- The rotating output of a planetary reducer: holds three planets and carries the load.
- Datum: main axis and output face; stations run rearward.
- Load side: ISO 9409-1-31.5, M5 threads and 5 H7 dowel hole, pilots 40 h7 outside, 20 H7 inside.
- Seal lip: 42 mm, stations 3.2 to 10.2.
- Bearing inner rings: bore 40, at 10.5 to 17.5 and 36 to 43, both fitted from the rear.
- Planets: 19.4 across, 15.0 long with washers, centred at 26.75, radius 15.335, one in line with the dowel.
- Pins: 7.2 x 30, entered from the rear, ending at 42.8.
- Sun: 13.3 across, 18.5 to 35; a 17 mm hub follows.
- Bearing retainer at the rear, on a 1 mm shim that is notched for the pins: six M3 screws on a 33 circle, 30 degrees either side of each pin.
- Ring teeth leave 48 mm between the bearings.
- 60 N m rated, 180 in a stop; 125 N m peak tilt.
- 1,500 a year; grease must not escape forward.

A bolted two-piece cage would put a joint in the torque path and risk the alignment of the pin holes. So flange, both walls and the posts between them are one turned piece of 42CrMo4, with three windows milled in.

The windows are 15.2 mm long, which leaves each planet 0.2 mm of end play, and 24 mm wide with 3 mm corners. The cage is 39.8 mm across, so the front bearing passes over it to the shoulder of the 42 mm seal track. That track is hardened.

Pin holes run through the 7.65 mm rear wall and end blind in the front wall, and the output threads are blind too, so no grease path reaches the output face. Between pin hole and journal only 1.1 mm remains; the holes are therefore ground to H6 for a push fit, since a press would swell the journal.

A 21 mm bore, 24.5 deep, clears sun and hub and centres the retainer.

The part in CadQuery (millimetres):

```python
"""Planet carrier. The main axis is z, with the output face on z = 0; a station of 10 lies at z = -10."""

import math
import cadquery as cq

EDGE = 0.3  # broken edge
LEAD_IN = 0.5  # chamfer of a bore or shaft end that takes another piece
RELIEF_W = 1
RELIEF_DEPTH = 0.2
FLOOR_R = 0.8  # in the corner of a blind bore
DRILL_POINT = 140
PITCH = {3: 0.5, 4: 0.7, 5: 0.8, 8: 1.25}  # ISO metric coarse
TAP_ROOM = 2  # pitches drilled beyond the tap's tip
MOUTH = 0.2  # chamfer at the mouth of a hole
MODULE = 0.5
HELIX = 12
SUN_TEETH, PLANET_TEETH, PLANETS = 24, 36, 3
FACE_MODULE = MODULE / math.cos(math.radians(HELIX))
SUN_D, PLANET_D = (teeth * FACE_MODULE for teeth in (SUN_TEETH, PLANET_TEETH))
ORBIT_R = (SUN_D + PLANET_D) / 2
PLANET_W = 14.5
RING_W = 18.5
MAIN_BORE = 40
MAIN_W = 7
OUT_SEAL_D = 42
MAIN_JOURNAL_D = MAIN_BORE + 0.008  # k5
REAR_JOURNAL_D = MAIN_BORE + 0.001  # j5: the retainer's screws draw the ring on to its preload
RING_FROM = 14.5
RING_TO = RING_FROM + RING_W
CARRIER_L = 42
BOSS_D, BOSS_L = 40, 3
OUT_BORE_D, OUT_BORE_DEPTH = 20, 8
OUT_CIRCLE, OUT_PLACES, OUT_THREAD, OUT_THREAD_L = 31.5, 8, 5, 9.5
OUT_RECESS_D, OUT_RECESS_DEPTH = 7, 0.6
DOWEL_D, DOWEL_DEPTH, DOWEL_ANGLE = 5, 7, 180
CENTRE_D, CENTRE_CONE_D, CENTRE_DEPTH, CENTRE_ANGLE = 3.15, 6.7, 6, 60  # DIN 332-A
TRACK_TO = BOSS_L + RING_FROM - MAIN_W
CAGE_D = 39.8
WAIST_D = CAGE_D - 2 * EDGE  # its flanks are the windows' lead-in
MESH_MID = BOSS_L + RING_FROM + RING_W / 2
WASHER_T = 0.5
PLANET_END_PLAY = 0.2
NEST_DEPTH = 0.25
RACE_W = PLANET_W - 2 * NEST_DEPTH
WINDOW_W, WINDOW_H, WINDOW_R, WINDOW_FLOOR = 24, RACE_W + 2 * WASHER_T + PLANET_END_PLAY, 3, 5
WINDOW_FROM, WINDOW_TO = MESH_MID - WINDOW_H / 2, MESH_MID + WINDOW_H / 2
SUN_ROOM_D, SUN_ROOM_DEPTH = 21, 24.5
PIN_D, PIN_L = 7.2, 30  # graded to its hole for a push fit with neither play nor press, which would swell the journals
PIN_FLAT_L = 1
PIN_END_PLAY = 0.2
PIN_HOLE_DEPTH = PIN_L - PIN_FLAT_L + PIN_END_PLAY
PLANET_ANGLES = [DOWEL_ANGLE + 360 / PLANETS * k for k in range(PLANETS)]
OUT_ANGLES = [DOWEL_ANGLE + 360 / OUT_PLACES * k for k in range(1, OUT_PLACES)]
RETAINER_SCREW, RETAINER_SCREWS, RETAINER_CIRCLE, RETAINER_THREAD_L = 3, 6, 33, 5.3  # one on each side of each planet pin
RETAINER_ANGLES = [PLANET_ANGLES[0] + 360 / RETAINER_SCREWS * (k + 0.5) for k in range(RETAINER_SCREWS)]
HOUSING_AT = -BOSS_L
REAR_BEARING_AT = HOUSING_AT - RING_TO
RELIEF_D = MAIN_BORE - 2 * RELIEF_DEPTH
CARRIER_OUTSIDE = [
    (BOSS_D - 2 * EDGE, 0), (BOSS_D, -EDGE), (BOSS_D, -BOSS_L),
    (OUT_SEAL_D - 2 * EDGE, -BOSS_L), (OUT_SEAL_D, -BOSS_L - 2 * EDGE), (OUT_SEAL_D, -TRACK_TO),
    (RELIEF_D, -TRACK_TO), (RELIEF_D, -TRACK_TO - RELIEF_W), (MAIN_JOURNAL_D, -TRACK_TO - RELIEF_W),
    (MAIN_JOURNAL_D, -TRACK_TO - MAIN_W), (CAGE_D, -TRACK_TO - MAIN_W - LEAD_IN),
    (CAGE_D, EDGE - WINDOW_FROM), (WAIST_D, -WINDOW_FROM), (WAIST_D, -WINDOW_TO), (CAGE_D, -WINDOW_TO - EDGE),
    (CAGE_D, REAR_BEARING_AT + LEAD_IN), (REAR_JOURNAL_D, REAR_BEARING_AT),
    (REAR_JOURNAL_D, EDGE - CARRIER_L), (REAR_JOURNAL_D - 2 * EDGE, -CARRIER_L)]
CARRIER_OUT_BORE = [(OUT_BORE_D + 2 * LEAD_IN, 0), (OUT_BORE_D, -LEAD_IN), (OUT_BORE_D, -OUT_BORE_DEPTH), (0, -OUT_BORE_DEPTH)]
CARRIER_SUN_ROOM = [
    (0, SUN_ROOM_DEPTH - CARRIER_L), (SUN_ROOM_D, SUN_ROOM_DEPTH - CARRIER_L),
    (SUN_ROOM_D, EDGE - CARRIER_L), (SUN_ROOM_D + 2 * EDGE, -CARRIER_L)]


def polar(radius, angle):
    return radius * math.cos(math.radians(angle)), radius * math.sin(math.radians(angle))


def turned(corners):
    """The piece turned about z from an outline of (diameter, z) corners."""
    return cq.Workplane("XZ").polyline([(d / 2, z) for d, z in corners]).close().revolve(360, (0, 0, 0), (0, 1, 0))


def point_length(d, angle=DRILL_POINT):
    return d / 2 / math.tan(math.radians(angle / 2))


def tap_drill(thread):
    return thread - PITCH[thread]


def drill_depth(thread, length):
    return length + TAP_ROOM * PITCH[thread]


def bored(*steps):
    """What a hole takes away, from its mouth at the origin down along -z."""
    return turned([(0, steps[0][1]), *steps])


def blind_hole(d, depth):
    return bored((d + 2 * MOUTH, 0), (d, -MOUTH), (d, -depth), (0, -depth - point_length(d)))


def tapped_hole(thread, length):
    core, depth = tap_drill(thread), drill_depth(thread, length)
    return bored((thread + 2 * MOUTH, 0), (thread, -MOUTH), (thread, -length), (core, -length), (core, -depth), (0, -depth - point_length(core)))


def at_each(places, hole):
    return places.eachpoint(lambda place: hole.val().moved(place), True)


carrier = turned(CARRIER_OUTSIDE + (CARRIER_OUT_BORE + CARRIER_SUN_ROOM)[::-1])
floors = [(OUT_BORE_D, -OUT_BORE_DEPTH), (SUN_ROOM_D, SUN_ROOM_DEPTH - CARRIER_L)]
carrier = (
    carrier.edges("%CIRCLE")
    .filter(lambda e: (round(2 * e.radius(), 3), round(e.Center().z, 3)) in floors)
    .fillet(FLOOR_R)
)
cone = point_length(CENTRE_CONE_D - CENTRE_D, CENTRE_ANGLE)
centre = bored((CENTRE_CONE_D, 0), (CENTRE_D, -cone), (CENTRE_D, -CENTRE_DEPTH), (0, -CENTRE_DEPTH - point_length(CENTRE_D)))
carrier = carrier.cut(centre.translate((0, 0, -OUT_BORE_DEPTH)))

# Output face
out_places = cq.Workplane("XY").pushPoints([polar(OUT_CIRCLE / 2, angle) for angle in OUT_ANGLES])
recess = bored((OUT_RECESS_D, 0), (OUT_RECESS_D, -OUT_RECESS_DEPTH), (0, -OUT_RECESS_DEPTH - point_length(OUT_RECESS_D)))
carrier = (
    carrier.cut(at_each(out_places, tapped_hole(OUT_THREAD, OUT_THREAD_L)))
    .cut(at_each(out_places, recess))
    .cut(blind_hole(DOWEL_D, DOWEL_DEPTH).translate((*polar(OUT_CIRCLE / 2, DOWEL_ANGLE), 0)))
)

# Planet windows, which leave three posts between the front and the rear wall
window = (
    cq.Workplane("XY")
    .box(CAGE_D / 2, WINDOW_W, WINDOW_H, centered=(False, True, True))
    .edges("|X")
    .fillet(WINDOW_R)
    .translate((WINDOW_FLOOR, 0, -MESH_MID))
)
for angle in PLANET_ANGLES:
    carrier = carrier.cut(window.rotate((0, 0, 0), (0, 0, 1), angle))

# Pin holes through the rear wall into the front wall, and the retainer's threads
rear_face = cq.Plane(origin=(0, 0, -CARRIER_L), xDir=(1, 0, 0), normal=(0, 0, -1))
pin_places = cq.Workplane(rear_face).polarArray(ORBIT_R, DOWEL_ANGLE, 360, PLANETS)
screw_places = cq.Workplane(rear_face).polarArray(RETAINER_CIRCLE / 2, RETAINER_ANGLES[0], 360, RETAINER_SCREWS)
carrier = (
    carrier.cut(at_each(pin_places, blind_hole(PIN_D, PIN_HOLE_DEPTH)))
    .cut(at_each(screw_places, tapped_hole(RETAINER_SCREW, RETAINER_THREAD_L)))
)

result = carrier
```
